- Covers the belts in a mulcher's swinging arm.
- Datum: the arm's swing axis; the arm points along -x.
- The arm is an open-topped box, 290 mm wide outside, from x = -114 to -735. Two posts level with its rim, at x = -205 and -480, have M10 threads.
- A platform's round end, 163 mm in radius about the swing axis, stands over the arm's root, 41 to 51 mm above the float hinge. The rim is 37 mm above that hinge, which lies across the swing axis. The arm floats up 9.5 degrees past the platform. Ahead of the swing axis the platform's flank runs straight, 163 mm out; the arm swings to 54 degrees.
- A spindle's M10 end bolt rises 3.4 mm above the rim at x = -630, and can be set 8 mm either way along the arm.
- Grass, rain, stones.
- 300 a year.

A flat sheet is enough: the box is stiff and the posts support the middle. I cut 3 mm S235 by laser to the box's outline, 621 × 290 mm, and powder coat it. Two 11 mm holes take the M10 bolts, so it comes off quickly to reach the belts.

The root end needs care. As the arm floats, the lid rises past the platform and leans towards it. I cut the end to a 176 mm radius about the swing axis, 13 mm outside the platform's. When the lid passes the platform's top edge, about 9 mm is left. Beside the straight flank at full swing this falls to about 3.5 mm. A 172 mm radius would leave about 0.5 mm there, and the lid can slip as far on its bolts in their 11 mm holes, so it could catch the platform. That passage is still to be tested.

At the far end the spindle's bolt stands higher than the sheet is thick. A 78 mm hole clears it and the pulley's hub, which ends 7 mm under the sheet, over their 8 mm of adjustment either way. But the spindle turns with the belts' pulley, whose rim lies only 16 mm under the sheet, and through so wide a hole, left open, fingers and stones could get at both. So I close it with a cap spun from 3 mm DC01 steel, 90 mm wide and 10 mm high inside, and weld it on all round before coating. It leaves 9.6 mm above the bolt, which is reached with the lid off.

CAD program (CadQuery, mm):

```python
"""Arm lid."""

import cadquery as cq

CLEAR = {6: 6.6, 8: 9, 10: 11, 12: 13.5, 16: 17.5}
REACH, ARM_END, ARM_ROOT, ARM_HALF = 630, 735, 114, 145
ARM_LID_T, ARM_LID_NOTCH_R, ARM_LID_HOLE = 3, 176, 78
LID_CAP_D, LID_CAP_H = 90, 10  # outside and height inside; keeps fingers and stones from the turning spindle
LID_POSTS = (-205, -480)

plate = (
    cq.Workplane("XY")
    .moveTo(-(ARM_END + ARM_ROOT) / 2, 0)
    .rect(ARM_END - ARM_ROOT, 2 * ARM_HALF)
    .extrude(ARM_LID_T)
    .edges("|Z")
    .fillet(4)
    .pushPoints([(0, 0)])
    .circle(ARM_LID_NOTCH_R)
    .cutThruAll()
    .pushPoints([(-REACH, 0)])
    .circle(ARM_LID_HOLE / 2)
    .cutThruAll()
    .pushPoints([(x, 0) for x in LID_POSTS])
    .circle(CLEAR[10] / 2)
    .cutThruAll()
)

# The spun cap, welded on over the spindle's hole
rim = LID_CAP_D / 2
cap = (
    cq.Workplane("XZ", origin=(-REACH, 0, ARM_LID_T))
    .moveTo(0, LID_CAP_H)
    .lineTo(rim - 2 * ARM_LID_T, LID_CAP_H)
    .tangentArcPoint((ARM_LID_T, -ARM_LID_T))
    .lineTo(rim - ARM_LID_T, 0)
    .lineTo(rim, 0)
    .lineTo(rim, LID_CAP_H - ARM_LID_T)
    .tangentArcPoint((-2 * ARM_LID_T, 2 * ARM_LID_T))
    .lineTo(0, LID_CAP_H + ARM_LID_T)
    .close()
    .revolve(360, (0, 0), (0, 1))
)

result = plate.union(cap)
```
